Two ball bushes share one through bore in a sliding carriage, and something must keep them apart.

- The bore is 28 mm H7.
- Each bush is 37 mm long. Circlips at the outer ends leave 87 mm for both bushes and this part.
- A 16 mm rod runs through the middle and must not be touched.
- The bushes' end seals reach out to 23.2 mm diameter and lie 0.6 mm behind the end of the steel shell around them; only the shell may be pressed.
- Axial force is just the drag of the bushes. The sideways load goes straight from bush to bore.
- The part is pushed in by hand from one end.
- 600 a year, two in each machine.

The room left between the bushes is 87 - 2 × 37 = 13 mm, and that is the length. It carries almost nothing, so a plain ring of 6061 is enough, turned from tube and faced to length in a second collet.

The outside is 27.8 mm, 0.2 mm smaller than the bore, so it slides in by hand and needs no fit. A 0.3 mm chamfer on both outer edges keeps it from catching on the circlip groove as it passes.

Inside, 23 mm leaves 3.5 mm of air around the rod. The end faces reach across the bushes' steel shells, which take the push before the seals do. A shoulder in the carriage would do the same job, but then the bore could not be cut straight through in one pass.

CAD program (OpenSCAD, mm):

```openscad
// Bush spacer.

$fn = 96;

EDGE = 0.3;
BUSH_SPACER_L = 13;
BUSH_SPACER_D = 27.8;
BUSH_SPACER_BORE = 23;

// A ring about z, with its outer edges chamfered.
module ring(inside, outside, height, edge) {
    rotate_extrude()
        polygon([
            [inside / 2, 0],
            [outside / 2 - edge, 0],
            [outside / 2, edge],
            [outside / 2, height - edge],
            [outside / 2 - edge, height],
            [inside / 2, height]
        ]);
}

ring(BUSH_SPACER_BORE, BUSH_SPACER_D, BUSH_SPACER_L, EDGE);
```
